Short chains link the rollers of a bag conveyor along one side. This part covers them from above and carries the sensor that sees each bag arrive.

Coordinates: y from the side sheet's outer face toward the bags, z from the floor, x from the bed's middle.

- Side sheet: 1,352 mm long, top edge at z = 190 mm, M4 threads at z = 174 mm, x = ±130, ±390 and ±650.
- Chains: between y = 20 and 52 mm, up to z = 175 mm.
- Rollers: tops at z = 173 mm, from y = 70 mm inward.
- Sensor: 80 × 70 mm, M6 screws at y = 50 mm, 28 mm either side of x = −371.5; a 4 mm lead leaves below, at y = 60 mm.
- A gripper's open fingers come down to z = 218 mm at y = 100 mm.

It must come off quickly for chain service. 120 a year.

There are only 45 mm between the rollers' tops and the gripper's fingers, so the cover has to be shallow. Its top lies at z = 207 mm, 11 mm under the fingers, and reaches to y = 100 mm, well past the chains.

It is one folded length of 2 mm S235 with two bends. The outer leg comes down to z = 164 mm over the side sheet and takes six M4 screws from outside, so the guard lifts off in one piece. The inner edge turns down to z = 182 mm. That lip stiffens a 1,352 mm sheet which has no support on that side, and stays 9 mm above the rollers.

The sensor's two screw holes and a 10 mm hole for its lead are cut in the flat. With the sensor on the guard, no separate bracket is needed. Its lead, though, still ties the guard to the bed once the six screws are out. Leave half a metre of slack in it, coiled under the rollers and clear of the chains, so that the guard can be laid beside the bed for chain service.

CAD program (FreeCAD, mm):

```python
"""Chain guard. Here x is the brief's y, y is the brief's z, and z runs along the bed from its end at the brief's x = -676."""

import math
import FreeCAD as App
import Part
from FreeCAD import Vector

RIGHT = Vector(1, 0, 0)
FAR = Vector(0, 1, 0)


def grid(xs, ys):
    return [(x, y) for x in xs for y in ys]


def pair(half, middle=0.0):
    return middle - half, middle + half


def row(count, pitch):
    return [(k - (count - 1) / 2) * pitch for k in range(count)]


CLEAR = {4: 4.5, 5: 5.5, 6: 6.6, 8: 9, 10: 11, 12: 13.5, 16: 17.5}
BED_CHAIN_PITCH = 9.525
ROLLER_PITCH = 13 * BED_CHAIN_PITCH
BED_LENGTH = 1352
ROLLERS = row(11, ROLLER_PITCH)
GUARD_Z = 207
GUARD_SCREW_Z = 174
GUARD_PATH = [(-1, 164), (-1, GUARD_Z - 1), (99, GUARD_Z - 1), (99, 182)]  # the corners of the sheet's middle line
GUARD_T = 2
GUARD_R = 2
EYE_AT = (ROLLERS[2], 35)
EYE_POINTS = grid(pair(28), [15])


def outline(corners):
    """A face through square corners (point, radius)."""
    bends = []
    for k, (p, r) in enumerate(corners):
        a = (corners[k - 1][0] - p).normalize() * r
        b = (corners[(k + 1) % len(corners)][0] - p).normalize() * r
        bends.append((p + a, p + (a + b) * (1 - math.sqrt(0.5)), p + b, r))
    edges = []
    for (start, middle, end, r), following in zip(bends, bends[1:] + bends[:1]):
        if r > 0:
            edges.append(Part.Arc(start, middle, end).toShape())
        edges.append(Part.LineSegment(end, following[0]).toShape())
    return Part.Face(Part.Wire(edges))


def fold(path, t, r, length):
    """A sheet with square bends, along z from 0."""
    path = [Vector(x, y, 0) for x, y in path]
    ways = [(b - a).normalize() for a, b in zip(path, path[1:])]
    lefts = [Vector(-w.y, w.x, 0) * (t / 2) for w in ways]
    faces = []
    for side in (1, -1):
        corners = [(path[0] + lefts[0] * side, 0)]
        for k in range(1, len(ways)):
            inside = ways[k - 1].cross(ways[k]).z * side > 0
            corners.append((path[k] + (lefts[k - 1] + lefts[k]) * side, r if inside else r + t))
        corners.append((path[-1] + lefts[-1] * side, 0))
        faces += corners[::side]
    return outline(faces).extrude(Vector(0, 0, length))


def drill(d, points, along, depth):
    return [Part.makeCylinder(d / 2, depth, Vector(*p), along) for p in points]


holes = drill(CLEAR[4], [(-GUARD_T, GUARD_SCREW_Z, BED_LENGTH / 2 + x) for x in row(6, 260)], RIGHT, GUARD_T)
holes += drill(CLEAR[6], [(EYE_AT[1] + y, GUARD_Z - GUARD_T, BED_LENGTH / 2 + EYE_AT[0] + x) for x, y in EYE_POINTS], FAR, GUARD_T)
holes += drill(10, [(EYE_AT[1] + 25, GUARD_Z - GUARD_T, BED_LENGTH / 2 + EYE_AT[0])], FAR, GUARD_T)

sheet = fold(GUARD_PATH, GUARD_T, GUARD_R, BED_LENGTH)

result = sheet.cut(holes)
Part.show(result)
```
